- Holds the left end of a door's handle bar in front of an acrylic pane.
- Datum in mm: x from the door's centre, y forward from the pane's face, z from the bench.
- Bar: stainless tube 16 mm across, axis at y = 42, z = 216, its end at x = -336. The end should be hidden.
- Door: two M5 screws come through from behind at x = -335, z = 214 and 232, and reach 7.5 mm ahead of the pane's face. Each runs in a sleeve 8 mm across that ends flush with that face.
- Load: the hand pulls with up to 50 N, forward or upward, at worst all on this post.
- Touched by gloved hands and wiped with 70% ethanol, 15 to 30 °C.
- 150 are needed a year.

An upward pull tries to tip the post off the door: 50 N x 42 mm = 2.1 N m. The two screws are 18 mm apart, so the lower one holds it with 2100/18 = 117 N against the upper one's sleeve.

The post is milled from aluminium 6061-T6 and powder coated, with the bar seat and the threads masked: a coat of 0.06 to 0.1 mm would take the adhesive's room. Outline and bar seat are cut from its inner side in one clamping; then it is faced to 14 mm. Sharp edges could tear a glove, so all that a hand can reach are broken by 0.5 mm before coating. Those against the pane stay square, and so does the rim of the bar seat, which the bar and its adhesive fill.

- **Profile:** the foot is 38 mm high, to cover both screws. From there the top slopes down to a 10 mm radius round the bar.
- **Bar seat:** a blind bore, 16.2 mm across and 9 mm deep. It leaves 0.1 mm all round for adhesive, 1 mm beyond the bar's end, and a closed 5 mm wall that hides the end.
- **Threads:** two M5, 10 mm deep, in the middle of the thickness. The screws engage 7.5 mm, 1.5 times their diameter, which suits aluminium.

The model, in CadQuery:

```python
"""Left handle post.

The origin is at x = -328, y = 0, z = 216 of the brief's datum, on the post's inner side.
Here y runs backward, so what lies ahead of the pane has a negative y.
"""

from math import asin, atan2, cos, hypot, sin
import cadquery as cq

THREAD_PITCH = {2: 0.4, 3: 0.5, 4: 0.7, 5: 0.8, 6: 1, 7: 0.5, 8: 1.25, 12: 1.75}


def pair(half, middle=0):
    return [middle - half, middle + half]


PANE_T = 5
HANDLE_D, HANDLE_Y, HANDLE_Z = 16, -42, 216
POST_T, POST_R, POST_Z = 14, 10, (206, 244)
EDGE_BREAK = 0.5
HANDLE_SEAT = 8
DOOR_WALL = 2.5
TAPE_T = 1
DOOR_FACE = PANE_T + TAPE_T

side = -1

POST_SCREWS = [(side * POST_T / 2, z - HANDLE_Z) for z in pair(9, sum(POST_Z) / 2 - 2)]


def tapped(places, d, depth):
    """Blind threads, with the core hole three pitches deeper."""
    thread = cq.Workplane("XZ").pushPoints(places).circle(d / 2).extrude(depth)
    core = (
        cq.Workplane("XZ")
        .pushPoints(places)
        .circle((d - THREAD_PITCH[d]) / 2)
        .extrude(depth + 3 * THREAD_PITCH[d])
    )
    return thread.union(core)


low, high = (z - HANDLE_Z for z in POST_Z)
slope = atan2(high, -HANDLE_Y) - asin(POST_R / hypot(high, HANDLE_Y))
post = (
    cq.Workplane("YZ")
    .moveTo(HANDLE_Y, low)
    .lineTo(0, low)
    .lineTo(0, high)
    .lineTo(HANDLE_Y - POST_R * sin(slope), POST_R * cos(slope))
    .threePointArc((HANDLE_Y - POST_R, 0), (HANDLE_Y, low))
    .close()
    .extrude(side * POST_T)
)
post = post.faces("|X").edges("not >Y").chamfer(EDGE_BREAK)  # for gloved hands; the edges against the pane stay square
handle_seat = (
    cq.Workplane("YZ")
    .center(HANDLE_Y, 0)
    .circle((HANDLE_D + 0.2) / 2)
    .extrude(side * (HANDLE_SEAT + 1))
)
post = post.cut(handle_seat).cut(tapped(POST_SCREWS, 5, 18.5 - DOOR_FACE - DOOR_WALL))

result = post
```
